Grippers and torches are bolted to a robot through this part, which turns with the output of the last reducer. Tools are changed often, in weld spatter and splashes.

- Datum: the reducer's output face, 46 mm across, with a 20 mm centring bore and eight M3 threads on a 38 mm circle. An O-ring of 24 mm inside diameter lies in that face.
- Tool side to ISO 9409-1-40-4-M6: four M6 threads on a 40 mm circle, a 6 mm pin hole on the same circle, a recess of 25 mm and a spigot of 50 mm.
- Nothing may stand out of the tool face.
- At most 20 mm between the two faces, since length costs payload.
- 6 kg, its centre up to 100 mm ahead of the tool face; 23 N m of twist.
- The angle of zero must be visible from outside.
- 300 a year.

The two hole circles almost coincide, 38 and 40 mm, so the design is about fitting them between each other. The M3 screws are set 22.5° off the M6 threads and the pin hole. That leaves 1.4 mm of metal beside each counterbore, the part's thinnest place.

The M3 heads are sunk 1 mm below the tool face and clamp 9 mm, which makes the flange 13 mm thick. At 3 kN each, eight screws hold 8 × 3,000 × 0.15 × 0.019 = 68 N m by friction, about three times the twist.

Stainless 304 keeps its threads and fits when it is left bare, and paint would not last on a face where tools come and go. The part is turned from bar, then drilled, tapped and reamed.

A 3 mm spigot centres it in the reducer. The pin hole goes right through, but lies outside the O-ring, so it lets no grease out. The M6 threads are blind: 8 mm of thread in holes drilled 10 mm deep, which leaves 3 mm of floor, or 1.5 mm under the drill's point. Right through, they would open onto the reducer's output face, and a tool screw that reached in more than 13 mm would push the flange off the reducer. In a blind hole, too long a screw jams at the end of the thread and the flange stays tight, but the tool is still loose. Tool screws must therefore reach in 6 to 8 mm, at least their own diameter, and the robot's manual must say so. A notch in the 56 mm rim marks zero.

The part in CadQuery (millimetres):

```python
"""Tool flange."""

import cadquery as cq

FLANGE_X = 100  # wrist centre to the face of the tool flange
LEAD_IN = 0.5  # chamfer of seats and spigots
PLAY = 0.04  # comes off the diameter of a spigot
MARK_W, MARK_IN, MARK_L = 4, 2, 5
PITCH = {3: 0.5, 4: 0.7, 5: 0.8, 6: 1, 8: 1.25, 10: 1.5, 12: 1.75}
TAP_DRILL = {3: 2.5, 4: 3.3, 5: 4.2, 6: 5, 8: 6.8, 10: 8.5, 12: 10.2}
CLEARANCE = {3: 3.4, 4: 4.5, 5: 5.5, 6: 6.6, 8: 9, 10: 11, 12: 14}
SPOT = {3: 6.5, 4: 8.5, 5: 10.5, 6: 11.5, 8: 14.5, 10: 18, 12: 20}  # counterbores and spot faces
TOOL_D, TOOL_SPIGOT, TOOL_SPIGOT_L, TOOL_PCD, TOOL_RECESS, TOOL_RECESS_L, TOOL_PIN = 56, 50, 6.5, 40, 25, 6, 6  # ISO 9409-1-40-4-M6

R6_X = 60
R6_OUT = 27
R6_PILOT = 20
R6_PILOT_L = 3
TOOL_L = FLANGE_X - R6_X - R6_OUT
RIM_L = TOOL_L - TOOL_SPIGOT_L
SCREW_D, SCREW_GRIP, SCREW_PCD = 3, 9, 38
THREAD_D, THREAD_L = 6, 6  # blind, so that no tool screw reaches the reducer
THREAD_DEPTH = THREAD_L + 2 * PITCH[THREAD_D]
DRILL_DEPTH = THREAD_DEPTH + 2 * PITCH[THREAD_D]

# rim, tool spigot with its recess, and pilot
body = (
    cq.Workplane("XY")
    .circle(TOOL_D / 2)
    .extrude(RIM_L)
    .edges("%CIRCLE")
    .chamfer(LEAD_IN)
    .faces(">Z")
    .workplane()
    .circle((TOOL_SPIGOT - 0.02) / 2)
    .extrude(TOOL_SPIGOT_L)
    .faces(">Z")
    .workplane()
    .hole(TOOL_RECESS, TOOL_RECESS_L)
    .faces(">Z")
    .edges()
    .chamfer(LEAD_IN)
    .faces("<Z")
    .workplane()
    .circle((R6_PILOT - PLAY) / 2)
    .extrude(R6_PILOT_L)
    .faces("<Z")
    .edges()
    .chamfer(LEAD_IN)
)

# screws to the reducer, tool threads and pin hole, all from the tool face
body = (
    body.copyWorkplane(cq.Workplane("XY", origin=(0, 0, TOOL_L)))
    .polarArray(SCREW_PCD / 2, 22.5, 360, 8)
    .cboreHole(CLEARANCE[SCREW_D], SPOT[SCREW_D], TOOL_L - SCREW_GRIP)
    .copyWorkplane(cq.Workplane("XY", origin=(0, 0, TOOL_L)))
    .polarArray(TOOL_PCD / 2, 45, 360, 4)
    .hole(TAP_DRILL[THREAD_D], DRILL_DEPTH)
    .copyWorkplane(cq.Workplane("XY", origin=(0, 0, TOOL_L)))
    .polarArray(TOOL_PCD / 2, 45, 360, 4)
    .hole(THREAD_D, THREAD_DEPTH)
    .copyWorkplane(cq.Workplane("XY", origin=(0, 0, TOOL_L)))
    .pushPoints([(TOOL_PCD / 2, 0)])
    .hole(TOOL_PIN)
)

# zero mark: a notch down from the shoulder of the rim
zero_mark = (
    cq.Workplane("XY", origin=(TOOL_D / 2 + 2 * MARK_IN, 0, RIM_L - MARK_L))
    .slot2D(6 * MARK_IN, MARK_W)
    .extrude(MARK_L + 1)
)

result = body.cut(zero_mark)
```
